Design the shell that carries everything else on a pool robot. x is across from the centre, y back, z up from the floor.

- Side plates: four fixings a side at (y, z) = (±52, 104) and (±95, 48), ending at x = ±198, 4.2 mm screws. The upper two also carry idlers. Each plate lifts with 150 N.
- Pulley hubs, 18 mm, pass the sides at (0, 135).
- Motor box: seat z = 100, 4.2 mm screws at (±151, ±69).
- Cover: 4.2 mm screws from below at (±64, ±165), bosses ending at z = 193. Rubber seam at z = 183, 14 higher within x = ±86.
- Bottom lid: 328 × 221, top at z = 14, a 20 mm lug each side, opened without tools, under 200 N of water. A 1 mm cloth brim, pinched between lid and shell, seals them.
- Drain valves: 54 mm, 6 mm stems, at (±59, 48).
- Cable clamp: 3.5 mm screws at (±17, 142), ears at z = 216, cable axis z = 214, in an 18 mm sleeve.

Brushes of 96 mm turn at (±165, 48); tracks start at x = ±168. Chlorine, sun. 6,000 yearly.

So many fixings on one shell call for injection moulding. ASA bears sun and pool water. Two slides form the sides.

Below z = 100 the shell is about 221 mm long, which leaves over 6 mm to the brushes. Above, it widens over them to meet the cover. The side walls are 2.8 to 3.6 mm thick.

Eight studs, 10.6 mm at the root, reach out to the side plates. With 150 N shared unevenly by four, one may take 60 N at 32 mm: 1,920 N mm / 116 mm³ = 17 MPa. The upper ones are the idlers' axles.

A spring tab in each side, 34 mm wide between two slots, holds a lug of the lid. The bar under the lug bends at about 32 MPa under 100 N, two thirds of ASA's yield, so it needs a test. A closed niche behind each tab keeps the slots from leaking into the shell.

Channels let a driver reach the cover's screws from below, but only while the brushes are out, as they turn right under the screws. The clamp's pedestal has a 2 mm web before and behind it, which leads a pull on the cable into the wall.

The model, in build123d:

```python
"""Body."""

import math
from functools import cache
from build123d import *

WALL = 3
DRAFT = 1
PIN_DRAFT = 0.6
CORNER_R = 1.5
THIN_CORNER_R = 1.2
PILOT_42 = 3.3
PILOT_35 = 2.8
CLEAR_42 = 4.5
PLAY = 0.3
ROLLER_Z = 48
AXLE_X = 198
TRACK_X0 = 168
DRIVE_Z = 135
PULLEY_HUB_D = 18
GUIDE_Y = 52
GUIDE_Z = 104
STUD_D = 10.6
STUDS = [(s * y, z) for y, z in ((GUIDE_Y, GUIDE_Z), (95, ROLLER_Z)) for s in (-1, 1)]  # carry the side plates
BODY_X, SILL_Z, KNEE_Z, RIM_Z, RIM_STEP, BUMPER_H = 164, 14.6, 100, 183, 14, 8
BODY_FOOT = [(SILL_Z, 110.4, 2, 5, 2.6), (KNEE_Z, 111.3, 2, 5, 4.2)]
BODY_ROWS = [BODY_FOOT[1], (116, 132, 6, 12, 4.8), (140, 160, 15, 20, 4.1), (168, 178, 24, 24, 3.3), (200, 184, 28, 24, 3)]
BODY_RIB_PITCH, BODY_RIBS, BODY_RIB_H = 32, 8, 9
COVER_SCREWS, COVER_SEAT_Z = [(i * 64, j * 165) for i in (-1, 1) for j in (-1, 1)], 193
PANEL_BOW = 5
PLATE_X0 = 166
BOX_MOUNTS = [(i * 151, j * 69) for i in (-1, 1) for j in (-1, 1)]
GUARD_D = 18
EXIT_Z = RIM_Z + RIM_STEP + BUMPER_H + GUARD_D / 2  # height of the cable's axis
CLAMP_Y = 142
CLAMP_SCREW_X = 17
CLAMP_EAR_Z = 2
WEB_T, WEB_Z = 2, 195  # thickness and height of the top of the web that braces the clamp's pedestal
LID_Z = 14
DRAINS, DRAIN_D, DRAIN_R0, DRAIN_R1, DRAIN_STEM_D = [(s * 59, ROLLER_Z) for s in (-1, 1)], 54, 6.5, 22.5, 6  # in the body's side walls
TAB_Y, TAB_Z0, TAB_Z1, TAB_SLOT, LUG_Y = 17, 6.5, 52, 1.6, 10  # the spring tabs of the body, and the lugs that they hold
NICHE_X, NICHE_Y = 153, 21  # a closed niche behind each tab keeps its slots from leaking into the shell
HALF_TURN = [Rot(0, 0, 0), Rot(0, 0, 180)]
CUT, KEEP = Mode.SUBTRACT, Mode.INTERSECT


def across(axis, at):
    return {"x": Plane.YZ.offset(at), "y": Plane.XZ.offset(-at), "z": Plane.XY.offset(at)}[axis]


def along(axis, length=1):
    return Vector(*(length * (axis == a) for a in "xyz"))


def rect(u0, u1, v0, v1, r=0):
    return [(u0, v0, r), (u1, v0, r), (u1, v1, r), (u0, v1, r)]


def centred(w, h, r=0, at=(0, 0)):
    return rect(at[0] - w / 2, at[0] + w / 2, at[1] - h / 2, at[1] + h / 2, r)


def both_sides(half):
    return [*half, *((-c[0], *c[1:]) for c in reversed(half))]


def neighbours(corners):
    points = [Vector(*c[:2]) for c in corners]
    return [(points[k - 1], p, points[(k + 1) % len(points)], corners[k][2] if len(corners[k]) > 2 else 0) for k, p in enumerate(points)]


def grown(corners, by):
    """The same outline, moved outward by so much."""
    sense = math.copysign(1, sum(p.cross(b).Z for _, p, b, _ in neighbours(corners)))
    moved = []
    for a, p, b, r in neighbours(corners):
        into, onward = (p - a).normalized(), (b - p).normalized()
        n, m = (Vector(t.Y, -t.X) * sense for t in (into, onward))
        q = p + (n + m) * (by / (1 + n.dot(m)))
        moved.append((q.X, q.Y, r and max(r + by * math.copysign(1, into.cross(onward).Z * sense), 0.3)))
    return moved


def outline(corners):
    """A closed wire of lines and corner arcs."""
    ends = []
    for a, p, b, r in neighbours(corners):
        back, onward = (a - p).normalized(), (b - p).normalized()
        half = math.acos(max(-1, back.dot(onward))) / 2
        reach = r / math.tan(half)
        ends.append((p + back * reach, r and p + (back + onward).normalized() * (r / math.sin(half) - r), p + onward * reach, r))
    edges = []
    for (start, middle, end, r), following in zip(ends, ends[1:] + ends[:1]):
        edges += [Edge.make_three_point_arc(start, middle, end)] if r else []
        edges += [Edge.make_line(end, following[0])] if (end - following[0]).length > 1e-6 else []
    return Wire(edges)


def lean_in(length, draft):
    return abs(length) * math.tan(math.radians(draft))


def prism(axis, start, end, corners, draft=0, edge=0):
    """An outline extruded from start to end; it narrows by the draft, and its far edge may be rounded."""
    base = across(axis, start) * outline(corners)
    if draft:
        solid = Solid.make_loft([base, across(axis, end) * outline(grown(corners, -lean_in(end - start, draft)))], ruled=True)
    else:
        solid = Solid.extrude(Face(base), along(axis, end - start))
    return solid.fillet(edge, solid.faces().sort_by(Axis((0, 0, 0), along(axis, end - start)))[-1].edges()) if edge else solid


def pin(axis, start, end, d, at=(0, 0), draft=0):
    """A boss or hole of diameter d at start; it narrows by the draft."""
    base = Plane(across(axis, start).from_local_coords(at), z_dir=along(axis, end - start))
    if draft:
        return Solid.make_cone(d / 2, d / 2 - lean_in(end - start, draft), abs(end - start), base)
    return Solid.make_cylinder(d / 2, abs(end - start), base)


def pilot(axis, mouth, end, d, at=(0, 0)):
    """The cored hole for a thread-forming screw."""
    return pin(axis, mouth, end, d + 0.15, at, PIN_DRAFT)


def turned(axis, profile, at=(0, 0)):
    """A profile of (radius, place along the axis) revolved about it."""
    centre = across(axis, 0).from_local_coords(at)
    sheet = Plane(centre, x_dir=across(axis, 0).y_dir, z_dir=across(axis, 0).y_dir.cross(along(axis)))
    return Solid.revolve(Face(sheet * outline(profile)), 360, Axis(centre, along(axis)))


def ring(axis, start, end, outer, inner, at=(0, 0)):
    return turned(axis, rect(inner / 2, outer / 2, start, end), at)


def inside_corners(part, where=lambda middle: True):
    """The sharp inside corners of a piece, as far as their middles lie where asked."""
    normals, corners = {}, []
    for face in part.faces():
        for edge in face.edges().filter_by(lambda e: e.length > 0.01 and where(e @ 0.5)):
            normal = face.normal_at(edge @ 0.5)
            if normals.setdefault(edge, normal).cross(normal).dot(edge % 0.5) > 0.5:
                corners.append(edge)
    return corners


def level(axis, at):
    """Tells whether a point lies in that plane."""
    return lambda point: abs(point.dot(along(axis)) - at) < 0.01


def four_ways(solid):
    """A feature at all four corners of the robot."""
    return [s.rotate(Axis.Z, a) for s in (solid, solid.mirror(Plane.YZ)) for a in (0, 180)]


def between(rows, z):
    """The row at height z."""
    a, b = next((a, b) for a, b in zip(rows, rows[1:]) if z <= b[0] or b is rows[-1])
    return [u + (v - u) * (z - a[0]) / (b[0] - a[0]) for u, v in zip(a, b)]


def plan(z, x, y, bow, r, panel=None, only_panel=False):
    """The robot seen from above at height z: straight sides, bowed ends, round corners; panel is (half width, half length, where its flank ends)."""
    big = (x * x + bow * bow) / (2 * bow)
    on_bow = lambda u: (u, y - big + math.sqrt(big * big - u * u))
    turn = math.asin((x - r) / (big - r))
    cx, cy = x - r, y - big + (big - r) * math.cos(turn)
    on_corner = lambda a: (cx + r * math.sin(a), cy + r * math.cos(a))
    corner = [on_corner(turn), on_corner((turn + math.pi / 2) / 2), (x, cy)]
    if panel:
        edge, foot = (panel[0], panel[1] - PANEL_BOW), on_bow(panel[2])
        middle, quarter = [(-edge[0], edge[1]), (0, panel[1]), edge], [[edge, foot]]
        quarter += [] if only_panel else [[foot, on_bow((foot[0] + corner[0][0]) / 2), corner[0]], corner]
    else:
        middle, quarter = [(-corner[0][0], corner[0][1]), (0, y), corner[0]], [corner]
    last = quarter[-1][-1]
    half = [middle, *quarter, [last, (last[0], -last[1])], *([(u, -v) for u, v in run[::-1]] for run in quarter[::-1])]
    runs = [[(s * u, s * v, z) for u, v in run] for s in (1, -1) for run in half]
    return Wire([Edge.make_line(*run) if len(run) == 2 else Edge.make_three_point_arc(*run) for run in runs])


def under_rim(z):
    """All below the seam of body, bumper and cover, which steps up in the middle."""
    return prism("y", -300, 300, both_sides([(300, -100), (300, z), (96, z), (86, z + RIM_STEP)]))


def body_wall(z):
    return 3.6 - lean_in(z - KNEE_Z, 0.55)


@cache
def body_skin():
    return [Solid.make_loft([plan(z, BODY_X, y, bow, r) for z, y, bow, r, _ in rows], ruled=rows is BODY_FOOT) for rows in (BODY_FOOT, BODY_ROWS)]


@cache
def body_room():
    return [Solid.make_loft([plan(z, BODY_X - body_wall(z), y - t, bow, r - WALL) for z, y, bow, r, t in rows], ruled=rows is BODY_FOOT) for rows in (BODY_FOOT, BODY_ROWS)]


def body_rib(x):
    front = lambda z: between(BODY_ROWS, z)[1] - between(BODY_ROWS, z)[2] * (x / BODY_X) ** 2
    side = [(105, KNEE_Z - 2), (front(KNEE_Z) - 1, KNEE_Z - 2), (front(116) + BODY_RIB_H + 2, 114, 20), (front(140) + BODY_RIB_H + 1, 138, 40), (front(168) + 4, 168, 20), (front(199) + 0.8, 199), (front(199) - 8, 199)]
    return prism("x", x - 3, x + 3, side) & prism("y", 100, 200, [(x - 0.8, KNEE_Z - 3), (x + 0.8, KNEE_Z - 3), (x + 1.8, 200), (x - 1.8, 200)])


def niche(inset):
    """The niche behind a spring tab, from the sill to the knee; inset: 0 its wall, 1 its hollow."""
    if inset:
        return prism("z", SILL_Z, KNEE_Z - WALL, rect(NICHE_X - 0.4, BODY_X - body_wall(SILL_Z), -NICHE_Y, NICHE_Y, 2.2), 0.55, THIN_CORNER_R)
    wall, y = BODY_X - body_wall(KNEE_Z), NICHE_Y + WALL
    half = [(y, NICHE_X - 3.4, WALL), (y, wall, CORNER_R), (y + 5, wall, 0), (y + 5, BODY_X - 1, 0)]
    return prism("z", KNEE_Z, SILL_Z, [(u, v, r) for v, u, r in both_sides(half)], 0.55)


def drain_windows(at):
    """Four windows round the hole for a flap's stem."""
    spokes = [prism("x", 158, PLATE_X0, centred(w, h, at=at)) for w, h in ((DRAIN_D, WALL), (WALL, DRAIN_D))]
    return [*(ring("x", 158, PLATE_X0, 2 * DRAIN_R1, 2 * DRAIN_R0, at) - spokes).solids(), pin("x", 158, PLATE_X0, DRAIN_STEM_D, at)]


seat = EXIT_Z - GUARD_D / 2
with BuildPart() as body:
    add(body_skin())
    fillet(inside_corners(body, level("z", KNEE_Z)), CORNER_R)
    add([rib for k in range(BODY_RIBS // 2) for rib in four_ways(body_rib((k + 0.5) * BODY_RIB_PITCH))])
    add(body_room(), mode=CUT)
    add(under_rim(RIM_Z), mode=KEEP)
    # channels for the cover's screws, and the pedestal of the cable clamp
    x, y = COVER_SCREWS[-1]
    hood = prism("z", COVER_SEAT_Z, 120, rect(x - 12.5, x + 12.5, y - 12, y + 40, 10), -DRAFT)
    pedestal = prism("z", seat, 110, centred(46, 16, 7, (0, CLAMP_Y)), -DRAFT)
    inside = Solid.make_loft([plan(z, BODY_X - 2, v - t / 2, bow, r - 1.5) for z, v, bow, r, t in BODY_ROWS])
    add([*four_ways((hood & inside).solid()), (pedestal & inside).solid(), (pedestal & prism("z", RIM_Z, seat, centred(100, 400))).solid()])
    # a web before and behind the pedestal leads a pull on the cable into the wall
    web = prism("x", -5, 5, [(110, KNEE_Z), (CLAMP_Y - 7, WEB_Z), (200, WEB_Z), (200, KNEE_Z)]) & prism("z", WEB_Z, KNEE_Z, rect(-WEB_T / 2, WEB_T / 2, 100, 200), -0.5)
    add((web & inside).solid())
    add(four_ways(prism("z", COVER_SEAT_Z - WALL, 110, rect(x - 9.5, x + 9.5, y - 9, y + 40, 7), -DRAFT)), mode=CUT)
    add(prism("z", seat - WALL, 105, centred(40, 10, 4, (0, CLAMP_Y)), -DRAFT), mode=CUT)
    fillet(inside_corners(body, lambda p: body_room()[1].is_inside(p, 0.01) or p.Z > COVER_SEAT_Z - WALL - 1), CORNER_R)
    add([pin("z", COVER_SEAT_Z - WALL - 1, COVER_SEAT_Z + 1, CLEAR_42, at) for at in COVER_SCREWS], mode=CUT)
    add([pin("z", seat, EXIT_Z + CLAMP_EAR_Z, 8, (s * CLAMP_SCREW_X, CLAMP_Y), PIN_DRAFT) for s in (-1, 1)])
    add([pilot("z", EXIT_Z + CLAMP_EAR_Z + 1, seat - 0.5, PILOT_35, (s * CLAMP_SCREW_X, CLAMP_Y)) for s in (-1, 1)], mode=CUT)
    # lugs for the motor box
    x, y = BOX_MOUNTS[-1]
    add(four_ways(pin("z", KNEE_Z, 84, 9.4, (x, y), PIN_DRAFT)) + four_ways(prism("z", KNEE_Z, 85, rect(x + 2, BODY_X - 2, y - 1.7, y + 1.7), PIN_DRAFT)))
    add([pilot("z", KNEE_Z + 1, 83, PILOT_42, at) for at in BOX_MOUNTS], mode=CUT)
    # on each side: studs for the side plate, the pulley's bearing, two drains, and the spring tab that holds the bottom lid, with its niche
    for side in HALF_TURN:
        add(side * niche(0))
        add(side * niche(1), mode=CUT)
        add([side * pin("x", BODY_X - 1, AXLE_X, STUD_D, at, PIN_DRAFT) for at in STUDS] + [side * ring("x", BODY_X - 1, TRACK_X0 - 1, 16, 8, at) for at in STUDS[:2]])
    fillet(inside_corners(body, lambda p: abs(abs(p.X) - BODY_X) < 0.01), CORNER_R)  # the studs' roots
    for side in HALF_TURN:
        add([side * window for at in DRAINS for window in drain_windows(at)], mode=CUT)
        add(side * pin("x", BODY_X - 1, BODY_X + 1, PULLEY_HUB_D + 8, (0, DRIVE_Z)))
        add([side * pin("x", 158, AXLE_X + 1, PILOT_42, at) for at in STUDS], mode=CUT)
        add(side * prism("y", -TAB_Y, TAB_Y, [*((BODY_X - body_wall(z), z) for z in (SILL_Z, LID_Z - WALL - 1)), (BODY_X - 1, TAB_Z0), (BODY_X, TAB_Z0), (BODY_X, SILL_Z)]))
        openings = [rect(-LUG_Y - PLAY, LUG_Y + PLAY, LID_Z - WALL, SILL_Z), *(rect(s * TAB_Y, s * (TAB_Y + TAB_SLOT), TAB_Z0, TAB_Z1) for s in (-1, 1))]
        add([side * pin("x", 158, PLATE_X0, PULLEY_HUB_D + PLAY, (0, DRIVE_Z))] + [side * prism("x", 158, PLATE_X0, o) for o in openings], mode=CUT)

result = body.part
```
